A turret on the front of a laser head clicks round in steps of 120°. This part sits in its nose and decides what leaves: the full beam, a thin beam for alignment, or nothing.

All sizes are from the turret's axis. The beam passes 5.6 mm above it and is 6 ± 0.5 mm wide, at most 1 mW. The seat is 34 mm across and 2 mm deep, around a 20 mm bore. Two opposite notches, 24 mm wide, cut through the rim, which is 38 mm across outside. At one of the clicks, the notches stand straight above and below the axis.

The openings must line up with the clicks without adjustment, and the blank setting must stop the whole beam. Fingers turn the turret by its outside and should not catch on this part. It works in clean room air at 0 to 40 °C and carries no load beyond its own weight at 15 g. Quantity: 1,000 a year.

Three settings on a circle of 5.6 mm radius, 120° apart, put an 8 mm hole, a 2 mm hole or blank metal in the beam. The 8 mm hole clears the widest beam by 0.75 mm all round. Neighbouring settings lie 5.6 × √3 = 9.7 mm apart. At the other two settings the large hole's edge is therefore 5.7 mm from the beam's centre, 2.45 mm outside the light.

An ear, 23.5 mm wide, lies in one notch and sets the angle. Its 0.25 mm side play and the body's equal play in the seat together allow about 2°, and up to 0.45 mm at the holes. The large hole then still clears the widest beam by 0.3 mm. The ear also fits the opposite notch; the holes would then stop 5.6 mm off the beam. Turned face over, the disc fits too, but the thin beam and the blank change places while the first click looks right. So the fitter must check all three clicks: turned clockwise, as seen from the front, they give the full beam, the thin beam, then nothing.

Flat 5052 sheet, 1.5 mm thick, laser cut and tumbled, needs no tooling. It lies 0.5 mm below the turret's rim, away from fingers. The body is 33.5 mm across and is bonded to the seat around the bore.

The model, in FreeCAD:

```python
"""Aperture disc. Its ear lies in the turret's notch, and keeps the holes in step with the clicks."""

import FreeCAD as App
import Part
from FreeCAD import Vector
import math

SHEET = 1.5
BEAM, TURRET_Z = 55.1, 49.5
TURRET_D = 38
NOTCH = 24
DISC_D = 34
STEP = 120
APERTURES = (8, 2)
CUT_PLAY = 0.25


def station(k, radius):
    """The place on the turret that stands on top at the k-th click."""
    return -radius * math.sin(math.radians(k * STEP)), radius * math.cos(math.radians(k * STEP))


disc_r = DISC_D / 2 - CUT_PLAY
ear_r = TURRET_D / 2 - 0.5
ear_x = NOTCH / 2 - CUT_PLAY

# The ear's sides run from the disc's rim out to the ear's own arc
rim_y = -math.sqrt(disc_r**2 - ear_x**2)
tip_y = -math.sqrt(ear_r**2 - ear_x**2)

outline = Part.Wire([
    Part.Arc(Vector(ear_x, rim_y, 0), Vector(0, disc_r, 0), Vector(-ear_x, rim_y, 0)).toShape(),
    Part.LineSegment(Vector(-ear_x, rim_y, 0), Vector(-ear_x, tip_y, 0)).toShape(),
    Part.Arc(Vector(-ear_x, tip_y, 0), Vector(0, -ear_r, 0), Vector(ear_x, tip_y, 0)).toShape(),
    Part.LineSegment(Vector(ear_x, tip_y, 0), Vector(ear_x, rim_y, 0)).toShape(),
])
disc = Part.Face(outline).extrude(Vector(0, 0, SHEET))

for k, d in enumerate(APERTURES):
    x, y = station(k, BEAM - TURRET_Z)
    disc = disc.cut(Part.makeCylinder(d / 2, SHEET + 2, Vector(x, y, -1)))

result = disc
Part.show(result)
```
